Our knife bar is a steel strip, 28 x 3 mm, with the blades running beneath it. On its own it bends, and the blades have only 0.2 mm of play. Please design what stiffens it from above.

Distances run outward from the arm's swing axis, on the strip's centreline. M6 screws at 60, 160 and 260 mm come up through the strip, stand 10.8 mm proud and must be held here. Two M6 screws for the skid pass down at 351 and 419 mm. At 463 mm an M8 bolt from above has to find its hold. Treat the strip as supported at that bolt and at a gear case 467 mm further in. The skid pushes up with as much as 30 N at 385 mm. There is 34 mm of height above the strip. It works in wet grass, 10 a year.

Height does the work here, and the screws need thread, so solid flat bar serves both. I use 6061-T6, 15 x 12 mm, sawn to 439 mm, drilled and tapped.

Under 30 N at the skid, the bare strip would bend by up to 2.4 mm between its supports, far more than the blades' play. This bar alone, at 2,160 mm⁴, holds that to about 0.2 mm. Steel would be stiffer still, but aluminium is enough and keeps weight off the arm's end.

Its 12 mm height takes the 10.8 mm of screw that stands proud. Three M6 threads hold the strip, and an M8 thread at the outer end takes the end bolt, with 3.5 mm of metal left on each side of it. The two skid screws pass through plain 6.6 mm holes. The bar runs from 38 to 477 mm out, so it covers every screw outside the gear case.

CAD program (CadQuery, mm):

```python
"""Stiffener."""

import cadquery as cq

TIP_X = -463
STIFFENER_W, STIFFENER_H, STIFFENER_X = 15, 12, (-477, -38)
BAR_SCREW_X = (-260, -160, -60)
SKID_X = -385
SKID_SCREWS = 68
SKID_SCREW_X = (SKID_X - SKID_SCREWS / 2, SKID_X + SKID_SCREWS / 2)
THREADS = {3: (0.5, 3.4, 5.5, 2, 2.4, 4), 4: (0.7, 4.5, 7, 2.8, 3.2, 5), 5: (0.8, 5.5, 8, 3.5, 4.7, 6.2), 6: (1, 6.6, 10, 4, 5.2, 7), 8: (1.25, 9, 13, 5.3, 6.8, 9.2), 10: (1.5, 11, 16, 6.4, 8.4, 11)}
CLEAR = {d: row[1] for d, row in THREADS.items()}


bar = (
    cq.Workplane("XY")
    .box(STIFFENER_X[1] - STIFFENER_X[0], STIFFENER_W, STIFFENER_H, centered=(False, True, False))
    .translate((STIFFENER_X[0], 0, 0))
)
for places, d in (([TIP_X], 8), (BAR_SCREW_X, 6), (SKID_SCREW_X, CLEAR[6])):
    bar = bar.faces(">Z").workplane(origin=(0, 0, 0)).pushPoints([(x, 0) for x in places]).hole(d)

result = bar
```
